When the cart is rolled away, its 10 m mains cable, about 10 mm thick, has to be wound up on the cabinet's rear wall. Two identical hooks do this, one above the other, with the upper one turned upside down.

Each is held at four M4 threads in the wall, in a rectangle 50 mm wide and 105 mm high. Taking the lower hook's bottom pair of threads as zero, the upper hook's outermost pair is 426 mm higher. The cable goes round the outer ends of the pair and must not slip off while the cart rolls over door sills.

Someone will pull on the cable or lean on a hook: allow 200 N at its outer end. The wall is thin sheet, so spread the load. Oil mist and knocks are normal. We need 500 a year.

A Z-shaped strip answers this: a leg on the wall, an arm outward, and a lip that turns away from the other hook. The cable lies on the arm's outer side, between wall and lip.

It is 3.42 mm S235, laser cut, bent twice, tumbled so that no edge cuts the cable, and powder coated. With 200 N at 88 mm, the 80 mm wide arm sees 17.6 N m / 156 mm³ = 113 MPa, about half of yield.

The arm has 74 mm of flat, room for seven turns side by side, so nine turns of about 1.15 m make two layers. The lip is 45 mm high, which is more than twice that. Its corners are rounded to 12 mm, because hands and sleeves pass there.

The leg is 145 mm long and takes all four screws in 4.5 mm holes. Their 105 mm spacing keeps the pull on the thin wall low.

CAD program (CadQuery, mm):

```python
"""Cable hook, drawn the way up of the lower one. The wall is at y = 0; z = 0 is the arm's outer side, 25 mm below the bottom pair of threads."""

import cadquery as cq

SHEET_T = 3.42
HOOK_W = 80
HOOK_OUT = 88
HOOK_LIP = 45
HOOK_LEG = 145
HOOK_SCREWS = (25, 130)
METRIC = {1.6: (0.35, 1.8, 1.5, 3), 2: (0.4, 2.4, 1.5, 3.8), 2.5: (0.45, 2.9, 2, 4.5), 3: (0.5, 3.4, 2.5, 5.5), 4: (0.7, 4.5, 3, 7), 5: (0.8, 5.5, 4, 8.5), 6: (1, 6.6, 5, 10), 8: (1.25, 9, 6, 13), 10: (1.5, 11, 8, 16), 12: (1.75, 13.5, 10, 18)}


def clear(m):
    return METRIC[m][1]


HOOK_SPOTS = [(x, z) for x in (-25, 25) for z in HOOK_SCREWS]

t, half = SHEET_T, HOOK_W / 2
top = 2 * t + HOOK_LEG

# Side profile: leg, arm and lip, with bends of inner radius t
hook = (
    cq.Workplane("YZ")
    .moveTo(0, top)
    .lineTo(0, 2 * t)
    .tangentArcPoint((2 * t, 0), relative=False)
    .lineTo(HOOK_OUT - 2 * t, 0)
    .tangentArcPoint((HOOK_OUT - t, -t), relative=False)
    .lineTo(HOOK_OUT - t, -HOOK_LIP)
    .lineTo(HOOK_OUT, -HOOK_LIP)
    .lineTo(HOOK_OUT, -t)
    .tangentArcPoint((HOOK_OUT - 2 * t, t), relative=False)
    .lineTo(2 * t, t)
    .tangentArcPoint((t, 2 * t), relative=False)
    .lineTo(t, top)
    .close()
    .extrude(half, both=True)
)

# Rounded corners of the leg and the lip
hook = hook.edges("|Y and >Z").fillet(6)
hook = hook.edges("|Y and <Z").fillet(12)

# Screw holes through the leg
holes = cq.Workplane("XZ").pushPoints(HOOK_SPOTS).circle(clear(4) / 2).extrude(-t)
hook = hook.cut(holes)

result = hook
```
